The tap of a hot water urn needs a body that joins tank, valve, spout and level gauge. Radii are from the urn's axis, heights from the tap's shank.

- Tank: flat wall, outside face at radius 94.4, 0.6 thick, 16.2 hole. Inside it, a seal pressed to 2.5 and an M16 x 1.5 nut 8 high.
- Shell: outside radius 105, 21 hole, to be covered.
- Valve, upright at radius 165: a silicone cup 13.6 across, its nose at -10.9, to be pressed 0.4; its rim, 22.4 across, with its underside at 6.5. An M24 x 1 bonnet ends at 8 and needs a stop at 16. The spring gives 29 N.
- Gauge, upright at radius 123: a 12 tube, foot at 6.5, in a 12 x 2 O-ring; a 16 guard, foot at 12. It must show the level with the tap shut.
- Passage at least 7 across; spout no lower than -35.
- Hot drinks, scale.
- 20,000 a year.

Food-grade polypropylene stands hot water and costs far less than brass. The mould parts in the plane of symmetry, and every passage is straight so that a slide can leave it. The threads are cut afterwards.

The passage from the tank is 8.8 mm across at its narrowest and the spout 8.6 mm. The spout ends 25 mm below the shank. A raised ring round its top makes the seat, at -10.5.

The gauge's bore rises from the passage ahead of the seat, so it shows the level with the tap shut. The O-ring's bore is 15.2 mm: 1.6 mm is left for a 2 mm cord, a squeeze of 20%.

A 20 mm shoulder passes through the shell and bears on the tank's flat over 108 mm², so tightening the nut doesn't load the shell. A 24 mm flange covers the shell's hole and stops 0.4 mm short of it.

The part in CadQuery (millimetres):

```python
"""Tap body. The valve's axis is z, and the shank points to +y."""

import cadquery as cq

TANK_T = 0.6
PRESSED_R = 93.8
SHELL_R = 105
RUNOUT = 1.5  # between a thread and its shoulder
TAP_R = 165
GAUGE_R = 123
TAP_TOP = 16
SPOUT_Z = -25
SEAT_Z = -10.5
LEDGE_Z = 6.5
CUP_RIM = 1.5
SHANK_THREAD = (16, 1.5)
BONNET_THREAD = (24, 1)
SHANK_D = SHANK_THREAD[0]
SHANK_END = 85
SHOULDER_D = 20
SOCKET_DEPTH = 4
GUARD_D = 16
GLASS_D = 12


def outline(*corners):
    """A flat shape through corners (x, y) or (x, y, radius)."""
    points = [corner[:2] for corner in corners]
    shape = cq.Sketch().polygon(points + points[:1])
    for x, y, radius in [corner for corner in corners if len(corner) == 3]:
        shape = shape.vertices(cq.selectors.NearestToPointSelector((x, y, 0))).fillet(radius).reset()
    return shape


def turned(*corners, y=0):
    """Revolves an outline of (radius, height) about an upright axis at y."""
    return cq.Workplane("XZ", origin=(0, y, 0)).placeSketch(outline(*corners)).revolve()


def tap_bores():  # chamber with seat and thread; seats of glass, O-ring and guard; spout; passage from the tank
    thread, core, socket = BONNET_THREAD[0] / 2, (BONNET_THREAD[0] - BONNET_THREAD[1]) / 2, TAP_TOP - SOCKET_DEPTH
    chamber = turned((0, SEAT_Z), (6.2, SEAT_Z), (6.8, SEAT_Z - 0.8), (8, SEAT_Z - 0.8, 0.5), (9.75, LEDGE_Z), (core, LEDGE_Z), (core, LEDGE_Z + CUP_RIM),
                     (thread, LEDGE_Z + CUP_RIM), (thread, TAP_TOP - RUNOUT), (thread + 0.2, TAP_TOP - RUNOUT), (thread + 0.25, TAP_TOP), (0, TAP_TOP))
    seats = turned((0, 0), (3.4, 0), (3.5, LEDGE_Z), (GLASS_D / 2 + 0.15, LEDGE_Z), (GLASS_D / 2 + 0.2, socket - 2.7), (7.6, socket - 2.7), (7.6, socket),
                   (GUARD_D / 2 + 0.1, socket), (GUARD_D / 2 + 0.15, TAP_TOP), (0, TAP_TOP), y=TAP_R - GAUGE_R)
    spout = turned((0, SPOUT_Z), (5.2, SPOUT_Z), (4.3, SEAT_Z), (0, SEAT_Z))
    passage = cq.Workplane("XY").placeSketch(outline((0, 7), (4.4, 7), (5.2, SHANK_END), (0, SHANK_END))).revolve()
    return chamber, seats, spout, passage


shell, tank = TAP_R - SHELL_R, TAP_R - PRESSED_R - TANK_T
body = turned((0, SPOUT_Z), (6.8, SPOUT_Z, 0.6), (7.7, -14.5), (10, -14, 1.5), (14.5, TAP_TOP - 3), (14.5, TAP_TOP), (0, TAP_TOP))
shank = cq.Workplane("XY").placeSketch(
    outline((0, 0), (8.5, 0), (8.5, shell - 3.5, 1), (12, shell - 3.2, 1), (12, shell - 0.4), (SHOULDER_D / 2, shell - 0.3), (SHOULDER_D / 2, tank),
            (SHANK_D / 2, tank), (SHANK_D / 2, SHANK_END - 1), (SHANK_D / 2 - 1, SHANK_END), (0, SHANK_END))
).revolve()  # neck, flange, shoulder and threaded end
gauge = turned((0, 0), (6.5, 0), (10.5, 7, 3), (10.5, TAP_TOP, 0.6), (0, TAP_TOP), y=TAP_R - GAUGE_R)
body = body.union(shank).union(gauge)
for bore in tap_bores():
    body = body.cut(bore)

result = body
```
